This panel closes the rear top of a robot vacuum and carries its scanner, turret and keys, about 0.2 kg. Datum: centre of the round body, finished top face; y points rearward.

- It drops into a recess of 152.2 mm radius whose shelf is 2.5 mm down. The bin cover in front ends at y 41. It hinges about y 32, 6.5 mm down, so its rear edge dips as it opens.
- Scanner axis: y 98. A head 54 mm across turns there and rises through the panel. The scanner's base hangs 13 mm below the top; the turret sits 7.5 mm above it, and the laser looks out between. Both bolt up at 30.5 mm either way from the axis in x and y, with 2.9 mm screws. Two thin wires and their small plug pass up at y 140 to the turret's light board.
- Keys: centre x 91, y 84; three of 8 mm, 19.5 mm apart in y. Their label is 50 mm across, 1 mm thick, and ends flush. The key board's top is 11 mm down, its screws 12.5 mm either side in x.
- Body screws come from below at x ±128, y 58 and x ±22, y 143, seating 11 mm down.

Indoor use; 10,000 a year.

The shelf sets a plate 2.5 mm thick. I cut it at 151.8 mm radius for a 0.4 mm gap all round, and end it at y 43, 2 mm behind the shut bin cover. The cover needs that gap to open: its rear top edge swings on a radius of √(9² + 6.5²) = 11.1 mm and passes the panel's lower edge at y 42.36, 0.64 mm away. A front edge at y 42.5 would leave only 0.14 mm, which is less than mouldings of this size scatter. PC-ABS moulds flat and takes knocks, and everything on the panel draws straight up or down, so a two-plate mould makes it.

The scanner gets a 62 mm hole, 4 mm clear of the head all round. Four posts, 6.6 mm across, rise 7.5 mm to the turret and reach down to the scanner's base. They are bored through, so one long screw at each clamps base, deck and turret together. Thicker posts would hide more of the laser's view. A fifth post with a 4.4 mm bore brings up the wires.

The label lies in a recess 50.4 mm across and 1 mm deep, with 8.6 mm holes for the keys. Bosses for key board and body end 11 mm below the top, with 2.3 mm pilots for thread-forming screws. The gate is on the front edge, beside the bin cover, and must be trimmed flush, because the cover swings past it.

CAD program (FreeCAD, mm):

```python
"""Deck. z = 0 is the floor under the robot; the finished top face, the brief's datum, lies at z = 155."""

import math
import FreeCAD as App
import Part
from FreeCAD import Vector

SIDES = (1, -1)  # left, right
DRAFT = 1.0
DEEP = 0.6
THIN = 2.5
BOSS = 6.6
PILOT = 2.3
CLEAR = 3.3
LEAD_IN = 0.4
HALF = 171.5
DECK = 155
PANEL = 151.8  # the panel's radius
PLATE = DECK - THIN
DECK_FRONT = 43  # the bin cover's rear edge swings out to y 42.36 at the panel's underside
SCAN_Y, SCAN_HOLE = 98, 62
BAND_Z = (162.5, 165, 169.5)
COLUMNS = [(sx * 30.5, sy * 30.5) for sx in SIDES for sy in SIDES]
DUCT_Y, DUCT_D = 42, 4.4  # the light board's lead and its plug come up behind the scanner
KEYS = (91, 84)
KEY_PANEL = 50
KEY_PANEL_T = 1
KEY_PITCH = 19.5
KEY_HOLE = 8.6
KEY_BOARD_Z = 144
KEY_SCREWS = [(-12.5, 0), (12.5, 0)]
DECK_SCREWS, DECK_BOSS = [(s * x, y) for s in SIDES for x, y in ((128, 58), (22, 143))], 144
SCAN_Z = 139.5


def lean(height, angle=DEEP):
    return height * math.tan(math.radians(angle))


def discs(d, centres, z0, z1, draft=0):
    """Round solids that have diameter d at z0 and lean in by the draft on their way to z1."""
    height, way = abs(z1 - z0), Vector(0, 0, math.copysign(1, z1 - z0))
    if not draft:
        return [Part.makeCylinder(d / 2, height, Vector(x, y, z0), way) for x, y in centres]
    return [Part.makeCone(d / 2, d / 2 - lean(height, draft), height, Vector(x, y, z0), way) for x, y in centres]


def pilots(centres, mouth, floor):
    """Bores with a lead-in at the mouth."""
    r, neck = PILOT / 2, mouth + LEAD_IN
    tip = r - lean(floor - mouth)
    pins = []
    for x, y in centres:
        pins.append(Part.makeCone(r + LEAD_IN, r, LEAD_IN, Vector(x, y, mouth)))
        pins.append(Part.makeCone(r, tip, floor - neck, Vector(x, y, neck)))
    return pins


def bosses(piece, centres, root, tip):
    """Screw bosses, cored down to the wall that they stand on."""
    piece = piece.fuse(discs(BOSS, centres, tip, root, -DEEP)).removeSplitter()
    return piece.cut(pilots(centres, tip, root))


def key_places():
    return [(KEYS[0], KEYS[1] + k * KEY_PITCH) for k in (-1, 0, 1)]


columns, duct = [(x, SCAN_Y + y) for x, y in COLUMNS], (0, SCAN_Y + DUCT_Y)
key_screws = [(KEYS[0] + x, KEYS[1] + y) for x, y in KEY_SCREWS]

deck = Part.makeCylinder(PANEL, THIN, Vector(0, 0, PLATE))
deck = deck.common(Part.makeBox(2 * HALF, HALF - DECK_FRONT, THIN, Vector(-HALF, DECK_FRONT, PLATE)))
deck = deck.cut(Part.makeCylinder(SCAN_HOLE / 2, THIN, Vector(0, SCAN_Y, PLATE)))
deck = deck.makeFillet(0.6, [e for e in deck.Edges if e.CenterOfMass.z > DECK - 0.01])

deck = deck.fuse(discs(BOSS, columns + [duct], BAND_Z[0], DECK - 1, -DRAFT)).removeSplitter()
deck = deck.fuse(discs(BOSS, columns, SCAN_Z + THIN, PLATE, -DEEP)).removeSplitter()
deck = deck.cut(discs(CLEAR, columns, PLATE, SCAN_Z + THIN, -DEEP))
deck = deck.cut(discs(CLEAR, columns, PLATE, BAND_Z[0], -DEEP) + discs(DUCT_D, [duct], PLATE, BAND_Z[0], -DEEP))

deck = deck.cut(discs(KEY_PANEL + 0.4, [KEYS], DECK - KEY_PANEL_T, DECK))
deck = deck.cut(discs(KEY_HOLE, key_places(), PLATE, DECK))
deck = bosses(deck, key_screws, PLATE, KEY_BOARD_Z)
deck = bosses(deck, DECK_SCREWS, PLATE, DECK_BOSS)

result = deck.removeSplitter()
Part.show(result)
```
